This cover closes the service opening in the back of an indoor delivery robot's drum-shaped base; 1,500 are needed a year. Heights are from the floor, depths from the drum's axis. The drum's radius is 255 mm up to a height of 267, then shrinks by 0.16 per mm. The opening's recess is 304 wide, from 128 to 314 high, with corners of 16 and a ledge 5 wide lying 3.15 under the surface. Behind it a bracket's face at depth 238 has two M4 threads, 57 either side of the middle at height 181.5, and an infrared receiver 88 x 14 between them. A dark pane, 138 x 29 x 1.5, with a hole 9.5 wide in front of each thread, must lie flush in front of the receiver. A charging socket of 19 diameter, centred at 148, ends flush with the drum. Technicians open the cover often, and luggage knocks it.

The cover has to continue a curved surface and carry a recess and screw seats, so I mould it in ABS, 3 thick, which lies flush over the 3.15 recess. A gap of 0.6 all round lets it drop in.

Two wells reach back to the bracket at 238 and take M4 screws on floors 3 thick. They stand inside the pane's recess, so the dark pane surrounds the screw heads and no others show. The ledge supports the edges. Without a notch the unscrewed cover would give no hold: it lies flush, and no finger enters a gap of 0.6. So its lower edge has a finger notch 44 wide and 20 high, measured from the recess's edge. The ledge lies behind the lowest 5, which leaves 15 for a fingertip to hook behind the cover; a notch 12 high would leave only 7. It is centred 105 to one side of the middle, clear of the socket and the bracket; at 80, a chassis post would stand 14 behind the cover, in the fingertip's way.

The pane's recess is 1.5 deep with 0.2 of play. Behind it, an opening 92 x 23 clears the receiver and leaves a rim to bond the pane to. A small pocket under the recess makes room for the pane's moulding gate. The socket's hole is 22 wide at the surface, 1.5 clear all round, and widens inward so that it slips over the socket.

The model, in CadQuery:

```python
"""Rear hatch."""

import math
import cadquery as cq

WALL = 3
SEAM = 0.3
PANE = 2
FAR = 400
BASE_R, SKIRT_Z, CREASE_Z = 255, 52, 267
FOOT_R, FOOT_Z = 238, 373
STRIPE_T = 1.5
REAR_HATCH = (304, 128, 314, 16)  # width, bottom, top, corner radius
HATCH_GAP = 0.6
HATCH_NOTCH = (105, 44, 20, 6)  # distance from the middle, width, height, corner radius
DOCK_WINDOW = (138, 167, 196, 4)
SOCKET_Z, SOCKET_D = 148, 16
CLEAR = {3: 3.4, 4: 4.5, 5: 5.5, 6: 6.6}
GATE_POCKET = (8, 1)

SOCKET_Y = 238
DOCK_Z, DOCK_RECEIVER = sum(DOCK_WINDOW[1:3]) / 2, (88, 14, 6)
HATCH_SCREWS = [(-57, DOCK_Z), (57, DOCK_Z)]
Y = cq.Vector(0, 1, 0)


def rod(at, way, d, length, taper=0):
    """A cylinder from a point; with a taper in degrees it widens on its way."""
    at = cq.Vector(*at)
    if taper:
        end_r = d / 2 + length * math.tan(math.radians(taper))
        return cq.Workplane(obj=cq.Solid.makeCone(d / 2, end_r, length, at, way))
    return cq.Workplane(obj=cq.Solid.makeCylinder(d / 2, length, at, way))


def panel(width, bottom, top, radius, grow=0, x=0):
    """A rounded outline in x and z, drawn out from y = 0 to FAR."""
    return (
        cq.Workplane("XZ", origin=(x, 0, (bottom + top) / 2))
        .rect(width + 2 * grow, top - bottom + 2 * grow)
        .extrude(-FAR)
        .edges("|Y")
        .fillet(max(radius + grow, 1))
    )


def drum_radius(z):
    return BASE_R - max(z - CREASE_Z, 0) * (BASE_R - FOOT_R) / (FOOT_Z - CREASE_Z)


def drum(inset=0):
    """The base's outer body, or the room at a depth under its skin."""
    low, high = SKIRT_Z - bool(inset), FOOT_Z - SEAM + bool(inset)
    return (
        cq.Workplane("XZ")
        .polyline([
            (0, low),
            (BASE_R - inset, low),
            (BASE_R - inset, CREASE_Z),
            (drum_radius(high) - inset, high),
            (0, high),
        ])
        .close()
        .revolve(360, (0, 0, 0), (0, 1, 0))
    )


hatch = drum().cut(drum(WALL)).intersect(panel(*REAR_HATCH, -HATCH_GAP))

for x, z in HATCH_SCREWS:  # two screw wells lie in the dark window
    hatch = (
        hatch.union(rod((x, SOCKET_Y, z), Y, 13, 30, 1).intersect(drum(2)))
        .cut(rod((x, SOCKET_Y + WALL, z), Y, 8.5, 30, 1))
        .cut(rod((x, SOCKET_Y, z), Y, CLEAR[4], WALL))
    )

hatch = (
    hatch.cut(panel(*DOCK_WINDOW, 0.2).cut(drum(STRIPE_T)))
    .cut(panel(DOCK_RECEIVER[0] + 10, *DOCK_WINDOW[1:], -3))
    # clears the window's gate
    .cut(panel(GATE_POCKET[0], DOCK_WINDOW[1] - GATE_POCKET[1], DOCK_Z, 1).cut(drum(PANE)))
    .cut(rod((0, BASE_R, SOCKET_Z), -Y, SOCKET_D + 6, 10, 2))
)

# A fingertip passes over the shell's ledge and hooks behind the cover's lower edge
(x, width, high, radius), bottom = HATCH_NOTCH, REAR_HATCH[1]
hatch = hatch.cut(panel(width, bottom - high, bottom + high, radius, x=x))

result = hatch
```
